Springs at 90 °C work above a wearer's forearm, over a clear acrylic base plate. Between that base and the wearer's knit sleeve we want a layer that keeps heat off the skin, which may not pass 43 °C.

Datum: the middle of the free length, on the base's centreline and underside. Two straps, 2 mm thick, lie in the same layer and leave 196 mm between them along the arm. The base is 80 mm wide. On the thumb side a padding strip takes the outer 10 mm, for 55 mm from the wrist-side strap. Two sliders have tabs that run in slots of the base and end 0.5 mm above its underside, so nothing may stand up into the slots. The slots are 11 mm wide and 60 mm long, centred 18 mm to each side of the centreline. Measured from the datum toward the wrist, the thumb-side slot runs from 14 to 74 mm and the other from 1 to 61 mm. With the hand open, springs hang over the 22 mm of each slot nearest the elbow.

The layer must hold to both sleeve and base. It should be light, and safe if a spring overheats. Ten a year.

Aramid felt insulates, doesn't melt, and can be sewn to the sleeve and glued to the base. I take it 2 mm thick, level with the straps, so the base rests evenly and the slider tabs stay clear.

The blank is 196 × 60 mm: it fills the length between the straps and stops at the padding's inner edge. Two rows of 34 slightly bowed gaps are cut into it, each 2 mm wide and 26 mm long, at 3.6 mm pitch. They remove three tenths of the felt. Base and sleeve close them above and below, so they hold still air, which insulates about as well as the felt did. Under the sliders' slots no base covers the layer: with gaps there, 2 mm in every 3.6 mm would be open, and hot springs would face the bare sleeve. So each row leaves out the 19 gaps that would come within 3 mm of its slot, and the felt is whole there.

The ribs between them are 1.6 mm wide. A 2 mm web along the middle and 3 mm borders along both sides hold them together while the piece is sewn. All of it is one laser cut. The skin temperature still has to be measured with both sets of springs hot.

The model, in FreeCAD:

```python
"""Heat barrier. Aramid felt under the clear base; its ribs are cut, not knitted.

The origin lies on the sleeve side, 2 mm below the brief's datum. X runs toward the elbow, Y toward the thumb, Z up to the base.
"""

import FreeCAD as App
import Part
from FreeCAD import Vector

BASE_R = 2
CUFF_END = -9
FELT_T = 2
STRAP_W = 20
STRAP_X = {"wrist": CUFF_END + 1, "elbow": 208}
BARRIER_W, RIB_GAP, RIB_STEP, RIB_COUNT, RIB_L, RIB_BOW = 60, 2, 3.6, 53, 26, 1
BARRIER_X = (STRAP_X["wrist"] + STRAP_W, STRAP_X["elbow"])
SLOT_X = {1: (-74, -14), -1: (-61, -1)}  # the sliders' slots in the base, on the thumb side and on the other
SLOT_EDGE = 3  # the felt stays whole under each slot, and so far beyond its ends


def rib_gap():
    r = RIB_GAP / 2
    end = (RIB_L - RIB_GAP) / 2
    bow_r = (end**2 + RIB_BOW**2) / (2 * RIB_BOW)
    # from the end of the centre line square out to the gap's side
    dx, dy = r * (bow_r - RIB_BOW) / bow_r, r * end / bow_r
    top_outer, top_inner = Vector(dx, end + dy, 0), Vector(-dx, end - dy, 0)
    low_outer, low_inner = Vector(dx, -end - dy, 0), Vector(-dx, -end + dy, 0)
    arcs = [
        Part.Arc(low_outer, Vector(RIB_BOW + r, 0, 0), top_outer),
        Part.Arc(top_outer, Vector(-dy, end + dx, 0), top_inner),
        Part.Arc(top_inner, Vector(RIB_BOW - r, 0, 0), low_inner),
        Part.Arc(low_inner, Vector(-dy, -end - dx, 0), low_outer),
    ]
    return Part.Wire([arc.toShape() for arc in arcs])


def clear_of_slot(x, side):
    """Whether the base covers a gap at x, which bows toward the elbow."""
    start, end = SLOT_X[side]
    return x + RIB_BOW + RIB_GAP / 2 <= start - SLOT_EDGE or x - RIB_GAP / 2 >= end + SLOT_EDGE


def rib_gap_places():
    xs = [(k - (RIB_COUNT - 1) / 2) * RIB_STEP for k in range(RIB_COUNT)]
    return [(x, side * (RIB_L + RIB_GAP) / 2) for side in (-1, 1) for x in xs if clear_of_slot(x, side)]


length = BARRIER_X[1] - BARRIER_X[0]
gap = Part.Face(rib_gap()).extrude(Vector(0, 0, FELT_T))
blank = Part.makeBox(length, BARRIER_W, FELT_T, Vector(-length / 2, -BARRIER_W / 2, 0))
blank = blank.makeFillet(BASE_R, [e for e in blank.Edges if e.BoundBox.ZLength > FELT_T / 2])
felt = blank.cut([gap.translated(Vector(x, y, 0)) for x, y in rib_gap_places()])

result = felt
Part.show(result)
```
